In a tunnel thruster, two struts hold the motor and propeller in the middle of a plastic ring. A small pad joins each strut's tip to the ring's end face. Design that pad.

- Ring: bore 386 mm, outside 433 mm, with rounded edges. The pad must not stand into the bore or past the outside.
- The ring takes M8 screws along the shaft's direction, at radius 205 mm, 10° to each side of the strut.
- Strut: 20 mm thick, with a rebate 22 mm wide centred on radius 205. The rebate's floor is 20 mm ahead of the ring's face.
- Propeller thrust is about 3 kN, either way, shared by both struts.
- Always in sea water.
- Ten a year: two for each of five thrusters.

Two screws a strut share the thrust four ways, 750 N each. The pad is a short beam from the strut's side to the screw, 26 mm away: 750 × 26 / 1,333 mm³ = 15 MPa in a 20 × 20 section. 6061-T6 plate carries that easily and welds to the strut.

The outline is an arc of radius 205, 20 wide with round ends. It covers radius 195 to 215, so it stays 2 mm clear of the bore and 1.5 mm inside the ring's outer edge. The arc runs 11° each way, one degree past the screws, before the round ends begin.

It is cut from 20 mm plate, which fills the strut's rebate to the ring's face. The two holes are 9 mm and lie 71 mm apart, leaving room for a key on both sides of the strut.

The model, in CadQuery:

```python
"""Tunnel shoe."""

import math
import cadquery as cq


def sin(angle):
    return math.sin(math.radians(angle))


def cos(angle):
    return math.cos(math.radians(angle))


HEAVY = 20
CLEAR = {4: 4.5, 5: 5.5, 6: 6.6, 8: 9, 10: 11, 12: 13.5, 16: 17.5, 20: 22}
TUNNEL_UNIT = dict(outer=216.5, bore=193, length=150, bolts=205, tip=190, lip=5, edge=4)
SHOE_HALF, SHOE_BOLT = 10, 10


def ring(diameter, angles):
    return [(diameter / 2 * cos(a), diameter / 2 * sin(a)) for a in angles]


def shoe_bolts(unit, middle=90):
    return ring(2 * unit["bolts"], (middle - SHOE_BOLT, middle + SHOE_BOLT))


unit = TUNNEL_UNIT

angles = (90 - SHOE_BOLT - 1, 90, 91 + SHOE_BOLT)
outer = ring(2 * (unit["bolts"] + SHOE_HALF), angles)
inner = ring(2 * (unit["bolts"] - SHOE_HALF), angles)

pad = (
    cq.Workplane("XY")
    .moveTo(*outer[0])
    .threePointArc(outer[1], outer[2])
    .tangentArcPoint(inner[2], relative=False)
    .threePointArc(inner[1], inner[0])
    .tangentArcPoint(outer[0], relative=False)
    .close()
    .extrude(-HEAVY)
    .pushPoints(shoe_bolts(unit))
    .circle(CLEAR[8] / 2)
    .cutBlind(-HEAVY)
)

result = pad
```
